One axle serves two places in a model tracked vehicle. Eight carry road wheels: from the middle outward on each side come a 4 mm wide bearing with a 4 mm bore, a wheel hub 13 mm long, and an M4 lock nut 5 mm high. The ninth carries a dummy gun's barrels: one end screws into a 6 mm long M4 insert, and a lock nut tightens 32 mm from the insert's face. A hard landing can put 55 N on one axle, shared by wheels centred 17 mm either side of the middle. The ends must give a grip for tightening. Yearly need: 900.

Using one part in both places makes 900 a year of a single simple piece: a 48 mm length of stainless 303 bar with M4 thread at both ends.

The wheel stack is 17 mm a side and the nut ends at 22 mm, so 24 mm a side leaves 2 mm showing. The threads are 9 mm long, enough for the nut and also for the gun's insert.

Between them the bar is ground to 3.98 mm, so it slides through the 4 mm bearings without shake.

Each wheel takes 27.5 N, 15 mm from its bearing's middle: 413 N mm. On a 3.98 mm bar that is 67 MPa, well inside what the steel stands.

Both ends have a 2 mm hexagon socket, 2.5 mm deep, over a slightly deeper drilled hole. A key there stops the axle turning while a lock nut goes on, and the ground surface is never gripped.

CAD program (CadQuery, mm):

```python
"""Axle."""

import math

import cadquery as cq

EDGE = 0.3  # lead-in on turned edges
WHEEL_BEARING = (4, 5.6, 9, 4)
AXLE = 48
AXLE_THREAD = 9
AXLE_SOCKET = (2, 2.5, 1.95, 3.5)
AXLE_D, AXLE_PLAIN = WHEEL_BEARING[0] - 0.02, AXLE / 2 - AXLE_THREAD - 1  # ground between its threads, to slide in the bearings


def axle_outline(middle):
    half = [(middle, AXLE_PLAIN), (4, AXLE_PLAIN + 1), (4, AXLE / 2)]
    return [(d, -z) for d, z in half[::-1]] + half


key, deep, drill, drilled = AXLE_SOCKET
end = cq.Workplane("XY", origin=(0, 0, AXLE / 2))
socket = (
    end.polygon(6, key / math.cos(math.pi / 6))  # a key holds it while its nuts are tightened
    .extrude(-deep)
    .union(end.circle(drill / 2).extrude(-drilled))
)

axle = (
    cq.Workplane("XZ")
    .polyline([(0, -AXLE / 2), *[(d / 2, z) for d, z in axle_outline(AXLE_D)], (0, AXLE / 2)])
    .close()
    .revolve(360, (0, 0), (0, 1))
    .faces("|Z")
    .edges()
    .chamfer(EDGE)
    .cut(socket)
    .cut(socket.mirror("XY"))
)

result = axle
```
